Where a motor's phase socket passes through a cast wall, brake dust must not follow it into the encoder's chamber, so the gap round the socket has to be closed. The socket is 4.0 x 12.4 with R1.6 corners and a 0.4 chamfer at its tip, it stands 2.8 out of the wall, and the window round it measures 4.7 x 13.1; afterwards a plug with a 5.6 x 14.0 body seats on the socket's end. The place gets to about 100 °C, the socket may sit off centre by the window's play, and 5,000 pieces a year are wanted.

The gap is only 0.35 wide, but it varies with the socket's position, so I close it with a soft flat pad that follows the socket and slides on the wall. Silicone stands the heat and stretches easily over the chamfered tip. A pad of one thickness can be die-cut from sheet and needs no mould.

The hole is 3.7 x 12.1, which is 0.15 smaller than the socket on every side, so the pad grips. Outside it measures 7.6 x 16.0. That laps the window's edge by 1.45 all round when centred, and by 1.1 with the socket hard against one side.

At 2.5 thick it leaves 0.3 under the plug. The plug's body is wider than the hole, so the pad can't creep off the socket.

The model, in CadQuery:

```python
"""Power grommet.

The origin lies on the motor's axis, 26.4 from the pad's middle; z = 0 is the face on the wall, and Z points to the plug.
"""

import cadquery as cq

GROMMET_T = 2.5
GROMMET_LAP = 1.8
GROMMET_GRIP = 0.15
PHASE_LINK = (330, 3, 4.2, 1)
LINK_R = 26.4
LINK_T = 4
LINK_CORNER = 1.6


def ways(link):
    """Where each way of a link lies across it."""
    _, count, pitch, _ = link
    return [(k - (count - 1) / 2) * pitch for k in range(count)]


def link_outline(link, grow=0):
    """The socket's section, widened by grow on every side, with its middle on the X axis."""
    return (
        cq.Sketch()
        .push([(LINK_R, 0)])
        .rect(LINK_T + 2 * grow, 2 * ways(link)[-1] + LINK_T + 2 * grow)
        .reset()
        .vertices()
        .fillet(LINK_CORNER + grow)
        .reset()
    )


link = PHASE_LINK

opening = cq.Workplane("XY").placeSketch(link_outline(link, -GROMMET_GRIP)).extrude(GROMMET_T)
pad = cq.Workplane("XY").placeSketch(link_outline(link, GROMMET_LAP)).extrude(GROMMET_T).cut(opening)

result = pad
```
